- Job: let an M5 screw be tightened right through a hollow frame beam without crushing it.
- The beam is an aluminium box, 25 mm wide, with 2.5 mm walls.
- Outer wall: 8.2 mm hole. Inner wall: 5.5 mm hole on the same axis.
- Outside lies a 3 mm plastic plate, flat on the beam, under the screw's head.
- Behind the inner wall is the 8 mm thick edge of an aluminium plate, which holds the thread.
- Screw tension: 4 kN.
- Goes in from outside, before the plastic plate.
- 1,600 a year; damp, with traces of spray.

The screw's 4 kN has to reach the inner wall without bending the outer one. A plain tube does it: it drops through the outer wall, stands on the inside of the inner wall, and ends flush with the beam's outer face. Its length is therefore 25 − 2.5 = 22.5 mm.

An 8 mm outside diameter slides through the 8.2 mm hole, and a 5.5 mm bore clears the screw. The ring between them has 26.5 mm², so 4 kN presses it with 151 MPa, which 6061-T6 bears. The inner wall sees the same pressure, but the plate's edge backs it over the full 8 mm. The plastic plate may creep under the screw, so its tension has to be checked in service.

I turn it from bar and tumble off the burrs. It has no shoulder, so it can go in either way round.

CAD program (build123d, mm):

```python
"""Beam sleeve."""

from functools import cache
from build123d import *

BEAM_W = 25
BEAM_WALL = 2.5
BEAM_SLEEVE = (8, 5.5, BEAM_W - BEAM_WALL)
CUT = Mode.SUBTRACT


def rod(at, along, d, length, mode=Mode.ADD):
    return add(Solid.make_cylinder(d / 2, length, Plane(at, z_dir=along)), mode=mode)


def bore(at, along, d, depth):
    return rod(at, along, d, depth, CUT)


def ring(outer, inner, z0, z1):
    with BuildPart() as part:
        rod((0, 0, z0), (0, 0, 1), outer, z1 - z0)
        bore((0, 0, z0), (0, 0, 1), inner, z1 - z0)
    return part.part


@cache
def make_beam_sleeve():
    return ring(*BEAM_SLEEVE[:2], 0, BEAM_SLEEVE[2])


result = make_beam_sleeve()
```
